This nut clamps a flared plastic tube on the end of a chemical valve. Distances run back from the tip of the valve's nose.

- Tube: 25.4 mm outside, 22.2 inside, flared over the nose.
- Nose: 28 mm across, with a 45° bevel 2.4 mm long at its tip.
- Thread on the valve: 1 7/16-12 UN, from 22 to 41.5 mm.
- The tube's axis is 25 mm above a panel, and the nut must turn freely.
- Another nut on the valve begins 43.9 mm back.
- Hot acids and alkalis, up to 90 °C, in case of a drip. No metal.
- 6 bar pushes the tube off with about 370 N.
- Tightened by hand; 12,000 a year.

A drip may be any of the line's liquids, so the nut is PFA, like most fittings on such tube. It is moulded on an unscrewing core.

The tube passes through a 25.8 mm hole. Behind it a 45° cone, parallel to the nose's bevel, pinches the flared wall and makes the seal. Beyond the cone the bore clears the flare, and the last 16 mm is threaded.

With the 1.6 mm tube wall in place, the 40 mm nut reaches about 36 mm back from the tip. That catches some 14 mm of the valve's thread and stays 8 mm short of the other nut.

The body is 43 mm across at its mouth and narrows a little, which leaves 2.6 to 3.2 mm outside the thread. Sixteen rounded grip ribs bring it to 45.6 mm, still 2.2 mm above the panel.

The part in build123d (millimetres):

```python
"""Flare nut. Pinches the flared tube on the nose's bevel; z = 0 is the tube end."""

from build123d import *

TUBE_D = 25.4
TUBE_BORE = 22.2
NOSE_D = 28
FLARE_D = 36.5
FLARE_NUT_D, FLARE_NUT_H, FLARE_NUT_THREAD, FLARE_NUT_RIBS = 43, 40, 16, 16


def down_from(z):
    return Plane((0, 0, z), (1, 0, 0), (0, 0, -1))


def outline(*points):
    """A closed figure in the XZ plane; a third number rounds that corner."""
    with BuildSketch(Plane.XZ) as sketch:
        Polygon(*[point[:2] for point in points], align=None)
        for x, z, radius in (point for point in points if len(point) == 3):
            fillet(sketch.vertices().sort_by_distance((x, z))[0], radius)
    return sketch.sketch


r, hole, thread_z = FLARE_NUT_D / 2, TUBE_D / 2 + 0.2, FLARE_NUT_H - FLARE_NUT_THREAD
flared = (NOSE_D + TUBE_D - TUBE_BORE) / 2 + 0.4
with BuildPart() as nut:
    revolve(outline((0, 0), (r - 5, 0), (r - 1.5, 3.5, 3), (r, FLARE_NUT_H), (0, FLARE_NUT_H)))
    with BuildSketch(down_from(FLARE_NUT_H)):
        with PolarLocations(r - 1.5, FLARE_NUT_RIBS):
            Circle(2.8)
    extrude(amount=FLARE_NUT_H - 6, taper=2)
    revolve(outline((0, 0), (hole, 0), (hole, 3), (flared, 3 + flared - hole), (flared + 0.8, thread_z), (FLARE_D / 2, thread_z),
                    (FLARE_D / 2, FLARE_NUT_H), (0, FLARE_NUT_H)), mode=Mode.SUBTRACT)

result = nut.part
```
